Each handle of a pair of pliers ends in a steel tang, and this part is the firm inside of the grip that is pushed onto it; a soft skin is moulded round it afterwards and must neither push it off centre nor peel away. From the pivot, with x towards the jaws, the tang measures 11.8 × 8.4 mm at (-30, -11.6), 6.2 × 5.8 mm at (-70, -23.2) and 3 × 4 mm at (-102, -29.6), ends at x = -104.5, and has barbs 0.3 mm high at x = -50, -70 and -86. Ahead of about x = -26 it passes into a neck with flat cheeks, 9 mm thick, whose outer edge draws in from y = -15 at x = -19 to y = -10 at x = -14. The finished grip is up to 17.8 mm thick and ends at x = -128; the core may show through it and stand up to 1 mm proud. The hand presses with up to 450 N at x = -98, and a 150 N pull must not move the grip. We need 200,000 a year, for oily hands.

Barbs need something firm to bite, so I mould the core in a hard thermoplastic elastomer, about 55 Shore D. The bore is plain and 0.25 mm tight on each side, which sinks the barbs about 0.55 mm into the wall. It narrows like the tang, so the mould pin draws straight out. Over the tang's flat faces the sleeve is about 2 mm thick for most of the length.

A wavy rib runs along both faces and stands 0.3 mm proud of the finished grip, a little more at the thumb end. There it bears on the skin's mould and holds the core centred; an oval pad, about 16 × 6 mm, helps on one face near the mouth.

Six windows, 10 × 2.2 mm, pass under the rib. The skin flows through them and is locked mechanically. The sleeve starts 2.5 mm behind the grip's mouth, which leaves the soft skin to close on the cheeks and the inner edge of the neck. At the outer edge it does not close: the neck draws in there, but the bore must pass over the wider steel behind, so a gap of about 3 mm stays open at the mouth. The barbs hold the grip without it, but oil and dirt can gather there.

CAD program (FreeCAD, mm):

```python
"""Grip core."""

import math
import FreeCAD as App
import Part
from FreeCAD import Vector

HEAD_T = 9
TANG = [(-10, 1.8, -10, -13.1, 5.8), (-30, -5.7, -30, -17.5, 4.2), (-50, -13.6, -50, -21.9, 3.3),
        (-70, -20.1, -70, -26.3, 2.9), (-86, -24.2, -86, -29.6, 2.5), (-102, -28.1, -102, -31.1, 2)]
TANG_POINT = (-104.5, -28.9, -104.5, -30.7, 1.3)  # leads the grip on
TANG_FULL, TANG_DRAFT, TANG_ANGLE = 1.3, 6, 13
ALONG = Vector(math.cos(math.radians(TANG_ANGLE)), math.sin(math.radians(TANG_ANGLE)), 0)
GRIP_FIT = 0.25  # interference a side
GRIP = [(-19.5, -1.1, -8, -13.8, 6.7), (-23, -1.1, -10.5, -15.3, 7.5), (-26, -1.8, -13.5, -16.7, 7.7),
        (-30, -3.1, -17.5, -18.3, 7.8), (-33, -4, -21, -19.7, 8.1), (-36, -5, -24.5, -21.4, 8.6),
        (-39, -6, -29, -24, 8.8), (-42, -7, -35, -27.4, 8.9), (-46, -8.4, -42, -27.2, 8.9),
        (-52, -10.6, -50, -27.8, 8.8), (-60, -13.7, -60, -30.8, 8.7), (-70, -17, -70, -34.4, 8.7),
        (-80, -19, -80, -35.7, 8.7), (-90, -19.3, -90, -35, 8.6), (-100, -18.3, -99, -33.9, 8.3),
        (-109, -16.1, -107, -33.2, 8.1), (-116, -14.2, -114, -33.1, 8), (-122, -13.3, -120, -33.5, 7.9),
        (-125.4, -13.8, -123.1, -33, 7.4), (-127.3, -15.3, -125.2, -31.4, 6.1), (-128, -18.3, -126.5, -28.3, 3.7),
        (-127.7, -20.8, -127, -25.8, 1.5)]
GRIP_FULL, GRIP_DRAFT = 0.8, 2
MOUTH = [(-27, 0.5), (-14.5, -7.3), (-9, -19)]  # an arc
SLEEVE = [(-21.5, -1.6, -10, -14.3, 6.2), (-41, -8.5, -37, -21.2, 5.6), (-59, -14.9, -58, -26.6, 4.9),
          (-76, -20.1, -76, -31, 4.5), (-92, -23.4, -92, -32.4, 4), (-104, -22, -103, -32.3, 3.2),
          (-115, -18, -112, -31.3, 2.9), (-125, -17, -121.9, -30.4, 2.9)]
SLEEVE_FULL, SLEEVE_BACK = 1, 2.5  # it begins so far behind the mouth
WINDOW = (10, 2.2)  # slots through which the skin flows under the rib and is locked
WINDOWS_X, WINDOW_Y, WINDOW_Z = (-62, -77, -92), -17, 6.3
RIB_INNER = [(-17, -23), (-24, -18.6), (-32, -16.5), (-42, -16.2), (-55, -18.3), (-70, -23), (-84, -24.8),
             (-97, -22.8), (-104, -18.8), (-107, -13)]
RIB_OUTER = [(-26, -26), (-32, -23), (-42, -21.8), (-55, -23.2), (-70, -27), (-84, -28.5), (-98, -26.6),
             (-109, -21.8), (-115, -16.5), (-117, -11)]
RIB_PROUD, RIB_STEP, RIB_DRAFT = 0.3, 0.5, 1
PAD_AT, PAD_RADII, PAD_ANGLE = (-24, -10.4), (8, 3.3), -24
HEIGHT = max(row[4] for row in GRIP) + RIB_PROUD


def tan(degrees):
    return math.tan(math.radians(degrees))


def bezier(poles):
    curve = Part.BezierCurve()
    curve.setPoles(poles)
    return curve.toShape()


def spline(points):
    curve = Part.BSplineCurve()
    curve.interpolate(points)
    return curve


def section(row, full, draft, grow):
    """An upright outline through a row. full: 0.5 is oval, 1.3 nearly square. Both halves lean in from z = 0."""
    inner, outer = Vector(*row[:2], 0), Vector(*row[2:4], 0)
    middle, across = (inner + outer) * 0.5, (inner - outer).normalize()
    w, h = (inner - outer).Length / 2 + grow, (row[4] + grow) * 16 / 15  # the crown lies below its poles
    poles = [(w, 0), (w - h * tan(draft), h), (full * w, h)]
    poles += [(-s, z) for s, z in reversed(poles)]
    return Part.Wire(
        [bezier([middle + across * s + Vector(0, 0, side * z) for s, z in poles]) for side in (1, -1)])


def body(rows, full, draft=0, grow=0, ruled=False):
    return Part.makeLoft([section(row, full, draft, grow) for row in rows], True, ruled, False, 8)


def tang(grow=0):
    return body(TANG, TANG_FULL, TANG_DRAFT, grow).fuse(body([TANG[-1], TANG_POINT], TANG_FULL, TANG_DRAFT, grow))


def grip_bore():
    """Smooth, and tight on the tang and on the cheeks of the neck."""
    thickness = HEAD_T - 2 * GRIP_FIT
    return tang(-GRIP_FIT).common(Part.makeBox(400, 400, thickness, Vector(-200, -200, -thickness / 2)))


def beside(points, left, z):
    """Points to the left of a curve, at a height."""
    curve = spline([Vector(*p, z) for p in points])
    length = curve.length()
    result = []
    for i in range(17):
        point, tangent = curve.getD1(curve.parameterAtDistance(length * i / 16, curve.FirstParameter))
        tangent.normalize()
        result.append(point + Vector(-tangent.y, tangent.x, 0) * left)
    return result


def pad_outline(z, inset):
    center = Vector(*PAD_AT, z)
    major, minor = (r - inset for r in PAD_RADII)
    outline = Part.Wire([Part.Ellipse(center, major, minor).toShape()])
    outline.rotate(center, Vector(0, 0, 1), PAD_ANGLE)
    return outline


def ribs():
    """The drafted walls of the rib, on both faces, and of the pad, on one."""
    top = HEIGHT + 1
    draw, outlines = top * tan(RIB_DRAFT), []
    for z, inset in ((-top, draw), (0, 0), (top, draw)):
        inner = beside(RIB_INNER, inset, z)
        outer = beside(RIB_OUTER, -inset, z)
        outlines.append(Part.Wire([
            spline(inner).toShape(),
            Part.makeLine(inner[-1], outer[-1]),
            spline(outer).toShape(),
            Part.makeLine(outer[0], inner[0]),
        ]))
    pad = Part.makeLoft([pad_outline(1, 0), pad_outline(top, draw)], True)
    return Part.makeLoft(outlines, True, True).fuse(pad)


def windows(length=18):
    """Across the rib, square to the way that the grip goes on."""
    origin, normal = Vector(0, WINDOW_Y, 0), ALONG.cross(Vector(0, 0, 1))
    tip, radius = ALONG * (WINDOW[0] / 2), WINDOW[1] / 2
    reach, up = ALONG * (WINDOW[0] / 2 - radius), Vector(0, 0, radius)
    outline = Part.Wire([
        Part.makeLine(origin - reach + up, origin + reach + up),
        Part.Arc(origin + reach + up, origin + tip, origin + reach - up).toShape(),
        Part.makeLine(origin + reach - up, origin - reach - up),
        Part.Arc(origin - reach - up, origin - tip, origin - reach + up).toShape(),
    ])
    slot = Part.Face(outline).extrude(normal * length)
    return Part.Compound([slot.translated(Vector(x, 0, z)) for x in WINDOWS_X for z in (-WINDOW_Z, WINDOW_Z)])


def mouth(back=0):
    """The room ahead of the grip's mouth."""
    start, middle, end = (Vector(*p, -2 * HEIGHT) for p in MOUTH)
    ahead = ALONG * 80
    outline = Part.Wire([
        Part.Arc(start, middle, end).toShape(),
        Part.makeLine(end, end + ahead),
        Part.makeLine(end + ahead, start + ahead),
        Part.makeLine(start + ahead, start),
    ])
    return Part.Face(outline).extrude(Vector(0, 0, 4 * HEIGHT)).translated(ALONG * -back)


def solid_core():
    """Sleeve, rib and pad. The rib stands a little proud, most where it climbs the thumb stop."""
    crest = [(xi, yi, xo, yo - RIB_STEP * (RIB_OUTER[1][0] < xo < RIB_INNER[0][0]), h) for xi, yi, xo, yo, h in GRIP]
    return (
        ribs()
        .common(body(crest, GRIP_FULL, GRIP_DRAFT, RIB_PROUD))
        .fuse(body(SLEEVE, SLEEVE_FULL, GRIP_DRAFT, ruled=True))
        .cut(mouth(SLEEVE_BACK))
    )


result = solid_core().cut(grip_bore()).cut(windows())
Part.show(result)
```
